From the inner face of each upright on a rider lift's carriage, a short arm reaches inward and holds up the free end of the rider's rear rail. A 12 mm thick bracket stands on it with its middle 234 mm from that face, its foot running from 11 to 51 mm behind the upright's front edge and 5 mm below the upright's top; the rail's axis lies 35 mm above this foot and 35 mm ahead of the upright, and may pass on a push of up to 890 N. A clear box round a hand lever begins 259 mm from the upright, one of the two arms also carries a light notice panel on its back, and two are needed a year, for indoor use.

The rail's push acts off to one side of the arm, so it twists as well as bends, and a closed section suits that. I take S235 tube, 50 × 50 × 2, sawn square and welded to the upright.

If the whole 890 N came fore and aft, bending at the upright would be 890 × 234 / 5,660 = 37 MPa. Twist adds under 10 MPa of shear. The weak place is the 2 mm wall under the thick bracket. I estimate about 207 MPa there against a yield of 235, to be tested.

The length is 255 mm. That carries the whole bracket and, with a 3 mm end plug, stops 1 mm short of the clear box. The flat of the top wall is 42 mm wide, enough for the bracket's 40 mm foot. The flat back takes the notice panel without a hole.

The part in CadQuery (millimetres):

```python
"""Carriage bar."""

import cadquery as cq


def box(w, h, wall):
    """A stock hollow section."""
    return {"w": w, "h": h, "wall": wall, "r": 2 * wall}


ARM_TUBE = box(60, 100, 3)
CARRIAGE_X = 430
ARM_INNER = CARRIAGE_X - ARM_TUBE["w"] / 2
LEVER_GAP = 290  # the lever's way through the rear rail, with 100 for a hand on each side of the near grip
FRAME_TUBE = box(50, 50, 2)


def sawn(stock, length):
    """A length of stock along z."""
    w, h, wall, r = stock["w"], stock["h"], stock["wall"], stock["r"]
    bore = (
        cq.Workplane("XY")
        .rect(w - 2 * wall, h - 2 * wall)
        .extrude(length)
        .edges("|Z")
        .fillet(r - wall)
    )
    return cq.Workplane("XY").rect(w, h).extrude(length).edges("|Z").fillet(r).cut(bore)


result = sawn(FRAME_TUBE, ARM_INNER - LEVER_GAP / 2)
```
